This piece holds a crank's bearing and its gearmotor in one line; the crank lifts a drive unit off the floor. Datum: the crank's axis, with z = 0 at the crank's front face, z towards the motor, y up. A 3205 bearing, 25 × 52 × 20.6 mm, has its front face at z = 11. The gearmotor's face is at z = 38.5, with a 44 mm pilot 3 mm long and four M5 screws on a 48 mm square that reach 13 mm past the face. The steel deck lies at y = −37, with M6 threads at x = ±34, z = 32; a beam lies at y = 40. Two flat sensors, 8 × 23 × 6 mm, sit at x = ±34 with their faces at z = 11 and M3 screws at y = 10. The crank's roller is pushed down with 630 N at z = −6.5. Peak torque is 37 N m. The crank is pressed into the bearing after the bearing is in. Make 200 a year.

Bearing and pilot must share one axis, or the motor's shaft is bent at every turn. So I mill a solid block of 6061-T6, 84 × 70 × 27.5 mm, and bore both seats in one set-up. A bent plate could not hold a bearing 20.6 mm wide.

The seat is 51.98 mm, a light press fit, 20.6 mm deep. The 44.04 mm pilot bore goes right through. It leaves a 4 mm shoulder behind the outer ring, and lets a tube back the inner ring while the crank is pressed in.

The roller's load tips the block about its front lower edge: 630 × 17.5 mm, against screws 21 mm behind that edge, gives about 260 N in each M6. Their holes run the full 70 mm height, so they are driven from above. The block ends 33 mm above the axis, leaving 7 mm over the bearing and room for the screw heads under the beam.

Rebates 6 mm deep at both sides bring the sensors flush with the front. The M5 threads are 15 mm deep.

The part in CadQuery (millimetres):

```python
"""Lift bracket. Holds the crank's bearing and the gearmotor in one line. The crank's axis is z, and y is up.

The gearmotor is screwed on from behind, last; until then a tube through the pilot's bore backs the bearing's inner ring."""

import cadquery as cq

MID_Z = 190  # top of the middle deck
CRANK_Z = 227
CRANK_T = 10
WORM_BOLT = 24
PROX_X = 34
PROX_GAP = 1
FLAT_PROX = (8, 23, 6)
FLAT_PROX_SCREW_Y = 10
LIFT_BEARING_D = 52
LIFT_BEARING_WIDTH = 20.6
LIFT_FACE = CRANK_T + PROX_GAP
LIFT_BLOCK = (84, 70, 27.5)
LIFT_BACK, LIFT_SCREW_X, LIFT_SCREW_Z = LIFT_FACE + LIFT_BLOCK[2], 34, 32
CLEARANCE = {3: 3.4, 4: 4.5, 5: 5.5, 6: 6.6, 8: 9}  # ISO 273
PITCH = {3: 0.5, 4: 0.7, 5: 0.8, 6: 1, 8: 1.25}


def pair(x, y=0):
    return [(-x, y), (x, y)]


def drill_depth(thread, depth):
    """How deep the tapping drill's full diameter goes under a blind thread."""
    return depth + 5 * PITCH[thread]


def tapped_hole(body, thread, depth, spots, on):
    """Blind threads into the face that lies in the plane."""
    return (
        body.copyWorkplane(cq.Workplane(on))
        .pushPoints(spots)
        .hole(thread, depth)
        .pushPoints(spots)
        .hole(thread - PITCH[thread], drill_depth(thread, depth))
    )


LIFT_SEAT_D = LIFT_BEARING_D - 0.02  # N7
WORM_PILOT_D, WORM_BOLTS, WORM_THREAD = 44, pair(WORM_BOLT, -WORM_BOLT) + pair(WORM_BOLT, WORM_BOLT), 15
LIFT_PILOT_D, LIFT_REBATE_X, LIFT_REBATE_Z = WORM_PILOT_D + 0.04, PROX_X - FLAT_PROX[0] / 2, LIFT_FACE + FLAT_PROX[2]
LIFT_FOOT = cq.Plane((0, MID_Z - CRANK_Z, 0), (1, 0, 0), (0, -1, 0))
FLAT_PROX_THREAD = 6

width, height, thickness = LIFT_BLOCK
front = cq.Plane((0, 0, LIFT_FACE), (1, 0, 0), (0, 0, -1))
rebate = cq.Plane((0, 0, LIFT_REBATE_Z), (1, 0, 0), (0, 0, -1))
back = cq.Plane((0, 0, LIFT_BACK), (1, 0, 0), (0, 0, 1))

# seats of the two sensors
sensor_seats = (
    cq.Workplane("XY", origin=(0, 0, LIFT_FACE))
    .pushPoints(pair(LIFT_REBATE_X + width / 2))
    .rect(width, 2 * height)
    .extrude(FLAT_PROX[2])
)

bracket = (
    cq.Workplane("XY", origin=(0, height / 2 + MID_Z - CRANK_Z, LIFT_FACE))
    .box(width, height, thickness, centered=(True, True, False))
    .cut(sensor_seats)
    .copyWorkplane(cq.Workplane(front))
    .cboreHole(LIFT_PILOT_D, LIFT_SEAT_D, LIFT_BEARING_WIDTH)
    .faces("<Z")
    .edges("%CIRCLE")
    .chamfer(0.5)
)
bracket = tapped_hole(bracket, 5, WORM_THREAD, WORM_BOLTS, back)
bracket = tapped_hole(bracket, 3, FLAT_PROX_THREAD, pair(PROX_X, -FLAT_PROX_SCREW_Y), rebate)
bracket = (
    bracket.copyWorkplane(cq.Workplane(LIFT_FOOT))
    .pushPoints(pair(LIFT_SCREW_X, LIFT_SCREW_Z))
    .hole(CLEARANCE[6])
)

result = bracket
```
